A stainless rod, 11.95 across, slides in and out of an underwater actuator. This part guides it, seals it at 3.1 MPa and closes the barrel. Datum: the barrel's front face, plus outward.

- The barrel has a sealing bore of 21, 6 deep, with a lead-in, then an M20 × 1 thread from −6 to −16. Its front is 25 across.
- With the rod fully in, its sealing surface ends at +8; an 11.8 mm clevis follows.
- The actuator's nut, 18.2 across, comes forward to −14 and must stop there, at up to 690 N.
- A frame rail passes 18 from the axis.

O-rings have 1.5 mm cord. The rod moves at 5 mm/s, in silty water. Quantity: 200 a year.

Acetal slides on stainless without grease and doesn't corrode, so the part is its own bearing and needs no bush. It is turned in one piece.

The bore is 12.1 mm and 29 mm long, well over two rod diameters, to hold the rod straight. The two rod seals sit at 2 and 6.5 mm. The outer groove ends at 7.5, so both rings stay on the rod's sealing surface when it is fully in.

Behind the face come a 20.9 mm spigot with its own O-ring, a relief and 5.5 mm of M20 × 1 thread. The inner end lies at −14 and stops the nut. The thread then sees 690 N on about 164 mm², or 4 MPa.

The head is 30 mm across, inside the rail, and 15 mm long. The sea presses it onto the barrel with about 3.1 × 233 = 720 N.

CAD program (OpenSCAD, mm):

```openscad
// Actuator nose. The barrel's front face is z = RAM_NOSE, not 0; z runs outward.

$fn = 96;

RAM_NOSE = 232;
GLAND = [1.2, 2];  // 1.5 O-ring cord: depth and width of its groove
SLIP = 0.025;

// Corners of an O-ring groove about z on a spigot of radius r for that bore, by rising z.
function gland(bore_r, z, r) =
    let (depth = GLAND[0], width = GLAND[1])
    [[r, z - width / 2], [bore_r - depth, z - width / 2], [bore_r - depth, z + width / 2], [r, z + width / 2]];

ROD_RINGS = [RAM_NOSE + 2, RAM_NOSE + 6.5];

module ram_nose_section() {
    // Guides and seals the rod; its inner end stops the nut
    z = RAM_NOSE;
    r = 10.5 - 2 * SLIP;
    bore = 6.05;
    depth = GLAND[0];
    width = GLAND[1];
    seals = [
        for (s = [ROD_RINGS[1], ROD_RINGS[0]])
            for (corner = [[bore, s + width / 2], [6 + depth, s + width / 2], [6 + depth, s - width / 2], [bore, s - width / 2]])
                corner
    ];
    polygon(concat(
        [[bore, z - 14], [9.3, z - 14], [10, z - 13.3], [10, z - 7.8], [9.2, z - 7.8], [9.2, z - 5.8], [r, z - 5.8]],
        gland(10.5, z - 3, r),
        [[r, z], [15, z], [15, z + 14], [14, z + 15], [bore, z + 15]],
        seals
    ));
}

rotate_extrude()
    ram_nose_section();
```
